- Hollow shaft in a robot's elbow. It takes one wrist motor's torque from a bevel gear to a coupling.
- Datum: the gear's back face, x = 0.
- Gear: bore 25 with a keyway for a 5 × 3 key, x = 0 to 27.5, held both ways.
- Needle bearing without an inner ring, for a 25 shaft, at x = 116 to 132. Its outer member turns at another speed.
- Ball bearing 25 × 47 × 12 at x = 293 to 305, held both ways.
- Coupling: bore 25 with a keyway for a 5 × 3 key, x = 307 to 332; it must slide.
- A 12 mm shaft runs through the middle at its own speed, on a needle bearing 12 × 18 × 16 near each end.
- Room: x = −20 to 353.
- 7.2 N m peak, 5,000 rpm. 300 a year.

One needle bearing rolls straight on the outside, so the surface has to be hard and ground. Hollow shafting is sold that way: 25 mm outside with a 4 mm wall, cut to 356 mm. The 17 mm bore clears the inner shaft by 2.5 mm all round.

Torque settles nothing here; 7.2 N m gives about 3 MPa. The details settle the length. Each end is reamed to 18 mm, 18 deep, for a needle bearing. The key seats, 1.9 mm deep, are kept clear of those bores, so the tube runs 19 mm past the coupling.

Snap rings in four ground grooves hold the gear and the ball bearing, so no shoulder is needed. Only the coupling's end is ground 0.04 mm smaller, so that the coupling slides. The key seats are milled with carbide through the hard skin; the core is soft enough to ream.

CAD program (CadQuery, mm):

```python
"""J5 tube, along z. The gear's back face, x = 0 in the brief, is at z = -61 here."""

import cadquery as cq

PLAY = 0.04
PROUD = 0.5  # the mating gear's hub past the end of the motor's shaft
COLLAR_X = 170
ADAPTER_T = 12
APEX = 25
MOTOR_FACE = 92
J4_CUP_L = 44
HUB_FLOOR = 6
J5_TUBE_D, J5_TUBE_WALL = 25, 4
COUPLING_L = 25
FLOAT = 1
TUBE_BEARING_W = 12
KEY_WIDE, KEY_HIGH, KEY_DEEP = 5, 3, 1.9  # DIN 6885; deep: its seat in the shaft
KEY_LONG, FEATHER_LONG = 10, 20
SNAP_GROOVE, SNAP_T = 24.2, 1.2  # flat wire snap rings without lugs
NEEDLE_D, NEEDLE_W = 18, 16
REACH, SHOULDER = 33, 6
ANGULAR_Z = (MOTOR_FACE - REACH - PROUD, MOTOR_FACE - SHOULDER)  # an angular gear's faces, from the apex

GEAR_BACK, GEAR_FRONT = APEX - ANGULAR_Z[1], APEX - ANGULAR_Z[0]
J4_AT = COLLAR_X + ADAPTER_T
HUB_SEAT = J4_CUP_L + HUB_FLOOR
HUB_BEARING_X = J4_AT + HUB_SEAT
J5_MOUTH = HUB_BEARING_X + TUBE_BEARING_W + SNAP_T + FLOAT
START, END = GEAR_BACK - 5, 290
SNAPS = [GEAR_BACK - SNAP_T, GEAR_FRONT, HUB_BEARING_X - SNAP_T, HUB_BEARING_X + TUBE_BEARING_W]
KEYS = [(KEY_LONG, GEAR_FRONT - 8), (FEATHER_LONG, J5_MOUTH + COUPLING_L / 2)]
DROP, LEAD = 0.4, 1.5


def keyed(long, z):
    """A key in its seat in the shaft, toward +x."""
    floor = cq.Plane(origin=(J5_TUBE_D / 2 - KEY_DEEP, 0, z), xDir=(0, 0, 1), normal=(1, 0, 0))
    return cq.Workplane(floor).slot2D(long, KEY_WIDE).extrude(KEY_HIGH)


def snap_groove(z):
    """For the snap ring that stands on z."""
    return (
        cq.Workplane("XY", origin=(0, 0, z - 0.05))
        .circle(SNAP_GROOVE / 2 + 2)
        .circle(SNAP_GROOVE / 2)
        .extrude(SNAP_T + 0.1)
    )


def stub_outside():
    """From the gear's end to the coupling's, where it is eased to a sliding fit."""
    step = J5_MOUTH - (FLOAT + 0.5)
    seat, slide = J5_TUBE_D / 2, (J5_TUBE_D - PLAY) / 2
    return [
        (seat - DROP, START),
        (seat, START + LEAD),
        (seat, step - 0.4),
        (slide, step),
        (slide, END - LEAD),
        (seat - DROP, END),
    ]


def make_j5_tube():
    """Cut from hardened and ground shafting, h6."""
    bore = J5_TUBE_D - 2 * J5_TUBE_WALL
    tube = (
        cq.Workplane("XZ")
        .polyline([*stub_outside(), (bore / 2, END), (bore / 2, START)])
        .close()
        .revolve(360, (0, 0, 0), (0, 1, 0))
    )
    for z in SNAPS:
        tube = tube.cut(snap_groove(z))
    for long, z in KEYS:
        tube = tube.cut(keyed(long, z))
    depth = NEEDLE_W + 2
    for z in (START, END - depth):
        tube = tube.cut(cq.Workplane("XY", origin=(0, 0, z)).circle(NEEDLE_D / 2).extrude(depth))
    return tube


result = make_j5_tube()
```
